Each sprung drive wheel of a hospital robot hangs on an arm that swings a few degrees about a cross pin, and this piece holds that pin under the frame. Measured from the middle of the underside of a 25 mm square steel rail, the pin's axis lies 25.5 mm lower and runs along the rail; the pin is 9.94 mm thick, the arm's hub with its bushes is 46 mm long, and the arm's eye has a radius of 18 mm. A sideways push on the robot puts 75 N along the pin and twists the arm with 13.5 N m about the vertical. The frame is powder-coated after welding. We need 24 a year.

The pin needs support at both ends, since a single lug would take the whole 13.5 N m as twist. A U of 3 mm S235, laser-cut, bent twice and welded to the rail, does that in one piece.

The cheeks stand 47 mm apart inside. That leaves 0.5 mm on each side of the hub for coating and weld distortion. Their centres are 50 mm apart, so the twist becomes 270 N fore and aft on each. A cheek 26 mm wide sees 20 MPa from that, and 49 MPa from the 75 N along the pin, together well under the yield of 235 MPa.

Under the bridge there are 22.5 mm down to the pin's axis, so the 18 mm eye swings free. The pin holes are 10.2 mm, which leaves room for the coat. The lower corners are cut off by 5 mm.

CAD program (build123d, mm):

```python
"""Clevis."""

from functools import cache
from build123d import *

CASTER_H = 100
CORNER_T = 4
CROSS_Z = CASTER_H + CORNER_T
WHEEL_D = 157
AXLE_Z = WHEEL_D / 2
PIVOT_D = 10
BOSS_LENGTH = 44
BUSH_FLANGE = 1
CLEVIS_T = 3
CLEVIS_W = 26
CLEVIS_PLAY = 0.5
CLEVIS_HALF = BOSS_LENGTH / 2 + BUSH_FLANGE + CLEVIS_PLAY + CLEVIS_T
UP = (0, 0, 1)
BELOW = (Align.CENTER, Align.CENTER, Align.MAX)


def at(origin, z=UP, x=None):
    return Location(Plane(origin, x_dir=x, z_dir=z))


def strip(plane, points, t, r):
    """Section of a bent sheet: the points are one face, and the metal lies to their left."""
    legs = [Vector(b) - Vector(a) for a, b in zip(points, points[1:])]
    with BuildSketch(plane) as sketch:
        with BuildLine():
            FilletPolyline(*points, radius=[r + t * (a.cross(b).Z > 0) for a, b in zip(legs, legs[1:])])
            offset(amount=t, side=Side.LEFT)
        make_face()
    return sketch.sketch


def holes(places, d, depth):
    """Flat-ended holes that go down from each place."""
    with Locations(*places):
        Cylinder(d / 2, depth, align=BELOW, mode=Mode.SUBTRACT)


@cache
def make_clevis():
    drop = CROSS_Z - AXLE_Z
    leg = drop + CLEVIS_W / 2
    with BuildPart() as clevis:
        extrude(strip(Plane.YZ, [(CLEVIS_HALF, -leg), (CLEVIS_HALF, 0), (-CLEVIS_HALF, 0), (-CLEVIS_HALF, -leg)], CLEVIS_T, CLEVIS_T), CLEVIS_W / 2, both=True)
        chamfer(clevis.edges().filter_by(Axis.Y).group_by(Axis.Z)[0], 5)
        holes([at((0, CLEVIS_HALF, -drop), (0, 1, 0))], PIVOT_D + 0.2, 2 * CLEVIS_HALF)
    return clevis.part


result = make_clevis()
```
